This part joins a servo motor to its machine and holds the front bearing. We need 12,000 a year. All depths run back from the mounting face; angles and (x, y) are as seen from the machine, anticlockwise from +x.

- Machine: 180 mm square face, pilot 114.3 mm across and 3.2 mm high, four M12 bolts on a 200 mm circle at 45°.
- Bearing: 40 × 90 × 23 mm, front face at 3 mm, put in from the front.
- Bearing retainer: 108 mm disc, 2.5 mm thick at its rim, on the bearing's face; four M4 screws on a 98 mm circle at 45°, a 4 mm peg at 0°.
- Frame: a 169 mm tube with two bars on each side, 36 to 55 mm from the middle; face at 23 mm, bore 158 mm with a 2.1 mm chamfer that holds a 1.5 mm O-ring, four M8 threads on a 190 mm circle from 60°, a 4 mm dowel standing out 3.5 mm at (46.5, 71.5).
- Potted winding: a ring of 52.3 to 75.3 mm radius, starting at 19 mm; from 28.5 mm on, it fills the frame's bore.
- Rotor: 102.8 mm across, starting at 31 mm.

Loads: 2,635 N across the bearing, 610 N forward, 71.1 N m. Coolant outside.

At this volume I die-cast it in A380 and machine the seats, joint faces and holes.

The plate is 18 mm thick. The frame's screws go in from the front, so their heads lie in notches 12 mm deep; with a 2 mm washer, an 8 mm head stays 2 mm below the mounting face.

The bearing bore ends at a shoulder with an 80 mm opening. The retainer's recess is cut 0.15 mm deeper than the bearing's face, so the retainer presses on the outer ring and not on the casting.

The bearing boss reaches back to 29 mm, inside the winding's ring and 2 mm short of the rotor. Round it an annular hollow, with eight ribs, takes the coil ends; its wall is bored to 76.5 mm radius, 1.2 mm clear of the resin.

A 157.97 mm spigot, 4.5 mm long, centres the frame; the O-ring at its root seals the joint. The dowel only sets the angle, so its hole is 4.4 mm. The retainer's threads are blind, which keeps coolant out.

The model, in CadQuery:

```python
"""Front flange. z = 0 is the mounting face and +z points to the machine, so the brief's depths are negative here."""

import math
import cadquery as cq

STOCK = 0.5  # on faces that are machined
DRAFT = 1.2  # degrees, outside
CORE_DRAFT = 2  # degrees, inside
WALL = 4
LEAD_IN = 0.5  # chamfer of bores, spigots and seats
TAP_DRILL = {2.5: 2.05, 3: 2.5, 4: 3.3, 8: 6.8, 10: 8.5, 12: 10.2}
PITCH = {2.5: 0.45, 3: 0.5, 4: 0.7, 8: 1.25, 10: 1.5, 12: 1.75}
CLEAR = {2.5: 2.9, 3: 3.4, 4: 4.3, 8: 9}
FLANGE, FLANGE_T, FLANGE_CORNER = 180, 18, 30
PILOT_D, PILOT_H = 114.3, 3.2
MOUNT_PCD, MOUNT_HOLE = 200, 13.5
EDGE_BREAK = 0.4  # at both mouths of the mounting holes
NOTCH_W, NOTCH_DEPTH = 18, 12
NOTCH_BEYOND = 2
STUB_BLEND = 2.5
RELIEF_R, RELIEF_Z = (61, 77), -3  # ring recess in the mounting face
POCKETS, POCKET_DEPTH = (((35.5, 85.5), (-57, 85.5), (-57, 77), (-60, 72), (-60, 63.5), (-49, 52.5), (35.5, 52.5)), ((-62.5, 60.5), (-76, 60), (-68, 53), (-67.5, 41), (-52, 50))), 14
FLANGE_FLOOR, FLANGE_ROOM_R, FLANGE_RIB_Z = -7, 76, -16
FLANGE_BORED_R, FLANGE_BORED_Z = 76.5, -17  # the wall is bored where the potted coil ends enter it
RIB = 3
ROOT_PINS = ((46.5, 71.5), (40.5, 73.5), (51, 66.5))  # pins hollow the heavy junctions
CORNER_SLOT, CORNER_SLOT_W = ((-65.5, 81.5), (-62, 80.5)), 4.6  # middle and end, beside a bolt's boss
FRAME_FRONT = -23
TUBE_D, BAR_IN, BAR_OUT = 169, 36, 55
FRONT_SEAT_D = 158
SPIGOT_L, SPIGOT_PLAY = 4.5, 0.03
SCREW_PCD = 190
FRONT_ANGLE = 60
DOWEL_D, DOWEL_L, DOWEL_IN, DOWEL_HOLE = 4, 10, 6.5, 4.4  # the stator, shrunk into the frame, stretches it and so carries the dowel 0.1 further out
DOWEL_DEPTH = DOWEL_L - DOWEL_IN + 1
FRONT_DOWEL = ROOT_PINS[0]
FRONT_BEARING = (40, 90, 23, 56)
FRONT_BEARING_Z = -3
COLLAR_Z = FRONT_BEARING_Z - FRONT_BEARING[2]
FRONT_BOSS_Z, ABUTMENT_D = COLLAR_Z - 3, 80  # the front bearing goes in from outside, against this shoulder
RECESS_Z = FRONT_BEARING_Z - 0.15  # the bearing stands proud, so that the retainer clamps its outer ring
RETAINER_PCD = 98
RETAINER_OD = 108
RETAINER_PLAY = 0.2
RETAINER_BOSS = 4.5
RETAINER_PEG = 4
RETAINER_PEG_H = 1.2
RETAINER_PEG_HOLE = RETAINER_PEG + RETAINER_PLAY


def polar(radius, angle):
    return radius * math.cos(math.radians(angle)), radius * math.sin(math.radians(angle))


def circle_of(pcd, count, first):
    return [polar(pcd / 2, first + k * 360 / count) for k in range(count)]


def lean(depth, angle=CORE_DRAFT):
    return abs(depth) * math.tan(math.radians(angle))


def outline(points):
    """A closed outline through (x, y) or (x, y, corner radius)."""
    shape = cq.Sketch().polygon([p[:2] for p in (*points, points[0])])
    for x, y, radius in (p for p in points if len(p) == 3):
        shape = shape.reset().vertices(cq.selectors.NearestToPointSelector((x, y, 0))).fillet(radius)
    return shape.reset()


def turned(points):
    """Half a section, (radius, z), revolved about the axis."""
    return cq.Workplane("XZ").placeSketch(outline(points)).revolve(360, (0, 0, 0), (0, 1, 0))


def step(d, end, shoulder):
    """Outline of one diameter of a shaft or spigot, from its chamfered end to its shoulder."""
    way = math.copysign(1, shoulder - end)
    return [(d / 2 - LEAD_IN, end), (d / 2, end + way * LEAD_IN), (d / 2, shoulder)]


def drafted(plan, start, end, angle=DRAFT):
    """The plan drawn out from z = start to z = end, narrowing by the draft angle."""
    prism = plan.extrude(abs(end - start), taper=angle)
    if end < start:
        prism = prism.mirror("XY")
    return prism.translate((0, 0, start))


def drilled(size, thread):
    """Depth of the tap drill's full diameter."""
    return thread + 3 * PITCH[size]


def bore_of(d, depth, size=None, thread=0):
    """A drilled hole that runs down from z = 0, with its point and its thread."""
    tip = [(d / 2, -depth), (0, -depth - lean(d / 2, 20))]
    return turned([(0, 0), *([(size / 2, 0), (size / 2, -thread), (d / 2, -thread)] if size else [(d / 2, 0)]), *tip])


def tapped(size, thread):
    return bore_of(TAP_DRILL[size], drilled(size, thread), size, thread)


def cored(depth, d):
    """A blind hole that a pin of the die leaves, up from z = 0."""
    return turned([(0, 0), (d / 2, 0), (d / 2 - lean(depth, 3), depth, 0.8), (0, depth)])


def placed(tool, points, z=0):
    """Copies of the tool at the points."""
    return cq.Compound.makeCompound([tool.val().moved(cq.Location((x, y, z))) for x, y in points])


def all_round(tool):
    """Copies of the tool in each quarter."""
    return cq.Compound.makeCompound([tool.val().moved(cq.Location((0, 0, 0), (0, 0, 1), a)) for a in range(0, 360, 90)])


MOUNT_HOLES = circle_of(MOUNT_PCD, 4, 45)
FRONT_SCREWS = circle_of(SCREW_PCD, 4, FRONT_ANGLE)
RETAINER_SCREWS = circle_of(RETAINER_PCD, 4, 45)
RETAINER_PEG_AT = (RETAINER_PCD / 2, 0)
THREAD = {"retainer": 9}  # depths

FRONT_R = FRONT_BEARING[1] / 2
FLANGE_PILOT = step(PILOT_D, PILOT_H, 0)
FLANGE_SPIGOT = step(FRONT_SEAT_D - SPIGOT_PLAY, FRAME_FRONT - SPIGOT_L, FRAME_FRONT)
RECESS_R = (RETAINER_OD + RETAINER_PLAY) / 2
FLANGE_BORE = [(RECESS_R + LEAD_IN, PILOT_H), (RECESS_R, PILOT_H - LEAD_IN), (RECESS_R, RECESS_Z), (FRONT_R + LEAD_IN, RECESS_Z), (FRONT_R, RECESS_Z - LEAD_IN), (FRONT_R, COLLAR_Z),
               (ABUTMENT_D / 2, COLLAR_Z), (ABUTMENT_D / 2, FRONT_BOSS_Z - 1)]


def flange_pockets():
    """Four in each quarter of the mounting face, between the screws' notches: two parted by a rib that ties the bolt's boss to the ring, and two slots beside that boss."""
    plans = []
    for corners in POCKETS:
        plan = outline(corners).circle(FLANGE_ROOM_R + WALL, mode="s").vertices().fillet(2).reset()
        plans.append(cq.Workplane("XY").placeSketch(plan))
    for middle, end in (CORNER_SLOT, [(-y, -x) for x, y in CORNER_SLOT]):
        angle = math.degrees(math.atan2(end[1] - middle[1], end[0] - middle[0]))
        length = 2 * math.dist(middle, end) + CORNER_SLOT_W
        plans.append(cq.Workplane("XY").center(*middle).slot2D(length, CORNER_SLOT_W, angle))
    return [drafted(plan, STOCK, -POCKET_DEPTH, 2.5).faces("<Z").edges().fillet(0.8) for plan in plans]


def flange_stubs(back, stub):
    """The ends of the frame's tube and bars, two bars on each side, blended into the back of the plate."""
    reach = FLANGE + 10
    stubs = (
        cq.Workplane("XY", origin=(0, 0, back))
        .box(FLANGE + 30, FLANGE + 30, 1, centered=(True, True, False))
        .union(turned([(0, back), (TUBE_D / 2, back), (TUBE_D / 2 - lean(stub - back, DRAFT), stub), (0, stub)]))
    )
    bar = drafted(cq.Workplane("XY").center((BAR_IN + BAR_OUT) / 2, 0).rect(BAR_OUT - BAR_IN, reach), back, stub)
    for a in range(0, 360, 90):
        stubs = stubs.union(bar.rotate((0, 0, 0), (0, 0, 1), a))
    limit = reach / 2 + 2
    roots = cq.selectors.BoxSelector((-limit, -limit, back - 0.1), (limit, limit, back + 0.1), boundingbox=True)
    sides = drafted(cq.Workplane("XY").rect(FLANGE, FLANGE), back, stub - 1)
    return stubs.edges(roots).fillet(STUB_BLEND).intersect(sides)


def flange_casting():
    """The front flange as it leaves the die, which parts at the back of the plate."""
    back, stub, end, boss = -FLANGE_T, FRAME_FRONT - STOCK, FRAME_FRONT - SPIGOT_L - STOCK, FRONT_BOSS_Z
    plate = cq.Sketch().rect(FLANGE, FLANGE).vertices().fillet(FLANGE_CORNER).reset()
    flange = drafted(cq.Workplane("XY").placeSketch(plate), back, STOCK).union(flange_stubs(back, stub))
    # pilot and spigot
    pilot, seat = PILOT_D / 2 + STOCK, FRONT_SEAT_D / 2 + STOCK
    flange = flange.union(turned([(0, STOCK), (pilot + 0.2, STOCK), (pilot, PILOT_H + STOCK), (0, PILOT_H + STOCK)]))
    flange = flange.union(turned([(0, stub), (0, end), (seat, end), (seat + 0.2, stub)]))
    # room for the coil ends, round the bearing boss
    hub = FRONT_R + WALL + 0.5
    flange = flange.union(turned([(0, end), (0, boss), (hub - 1, boss), (hub, end)]))
    flange = flange.cut(turned([(FLANGE_ROOM_R, end), (FLANGE_ROOM_R - lean(end - FLANGE_FLOOR), FLANGE_FLOOR, 2), (hub + lean(end - FLANGE_FLOOR), FLANGE_FLOOR, 2), (hub, end)]))
    ribs = cq.Workplane("XY").polarArray((hub + FLANGE_ROOM_R) / 2, 0, 360, 8).rect(FLANGE_ROOM_R - hub + 3, RIB + 0.8)
    flange = flange.union(drafted(ribs, FLANGE_FLOOR, FLANGE_RIB_Z, CORE_DRAFT))
    boss_h = FLANGE_FLOOR - FLANGE_RIB_Z + 1.5
    screw_boss = turned([(0, 0), (RETAINER_BOSS, 0), (RETAINER_BOSS + lean(FLANGE_FLOOR - FLANGE_RIB_Z + 2), boss_h), (0, boss_h)])
    flange = flange.union(placed(screw_boss, RETAINER_SCREWS, FLANGE_RIB_Z - 0.5))
    # cored recess and bearing bore, recess in the mounting face, notches and holes
    top, floor, shoulder = PILOT_H + STOCK, RECESS_Z + STOCK, COLLAR_Z + STOCK
    flange = flange.cut(turned([(0, top), (0, shoulder), (FRONT_R - 1, shoulder, 0.8), (FRONT_R - 0.3, floor), (RECESS_R - 0.7, floor, 0.8), (RECESS_R - 0.3, top)]))
    inner, outer = RELIEF_R
    flange = flange.cut(turned([(inner, STOCK), (inner + 0.6, RELIEF_Z, 1), (outer - 0.6, RELIEF_Z, 1), (outer, STOCK)]))
    x, y = FRONT_SCREWS[0]
    notch = cq.Workplane("XY").center(x, y + NOTCH_W / 2 - NOTCH_BEYOND).slot2D(2 * NOTCH_W + 0.5, NOTCH_W + 0.5, 90)
    flange = flange.cut(all_round(drafted(notch, STOCK, -NOTCH_DEPTH, CORE_DRAFT)))
    for pocket in flange_pockets():
        flange = flange.cut(all_round(pocket))
    root_pin = cored(-NOTCH_DEPTH - WALL - stub, DOWEL_D)
    for x, y in ROOT_PINS:
        flange = flange.cut(all_round(root_pin.translate((x, y, stub))))
    return flange


far, front, rear = FLANGE, PILOT_H + 2, FRAME_FRONT - SPIGOT_L - 2
flange = flange_casting()
flange = flange.cut(turned([(0, front), (0, FRONT_BOSS_Z - 1), *FLANGE_BORE[::-1], *FLANGE_PILOT, (far, 0), (far, front)]))
inner, end = FLANGE_ROOM_R - 4, FRAME_FRONT - SPIGOT_L
flange = flange.cut(turned([(inner, rear), (far, rear), (far, FRAME_FRONT), *FLANGE_SPIGOT[::-1], (FLANGE_BORED_R, end), (FLANGE_BORED_R, FLANGE_BORED_Z), (inner, FLANGE_BORED_Z)]))
mount_r, mouth_r = MOUNT_HOLE / 2, MOUNT_HOLE / 2 + EDGE_BREAK
mount_hole = turned([(0, 0), (0, -FLANGE_T), (mouth_r, -FLANGE_T), (mount_r, EDGE_BREAK - FLANGE_T), (mount_r, -EDGE_BREAK), (mouth_r, 0)])
flange = flange.cut(placed(mount_hole, MOUNT_HOLES))
flange = flange.cut(cq.Workplane("XY", origin=(0, 0, rear)).pushPoints(FRONT_SCREWS).circle(CLEAR[8] / 2).extrude(front - rear))
flange = flange.cut(placed(tapped(4, THREAD["retainer"]), RETAINER_SCREWS, RECESS_Z))
flange = flange.cut(cq.Workplane("XY", origin=(*RETAINER_PEG_AT, RECESS_Z)).circle(RETAINER_PEG_HOLE / 2).extrude(-(RETAINER_PEG_H + 0.5)))
flange = flange.cut(bore_of(DOWEL_HOLE, DOWEL_DEPTH).mirror("XY").translate((*FRONT_DOWEL, FRAME_FRONT)))

result = flange
```
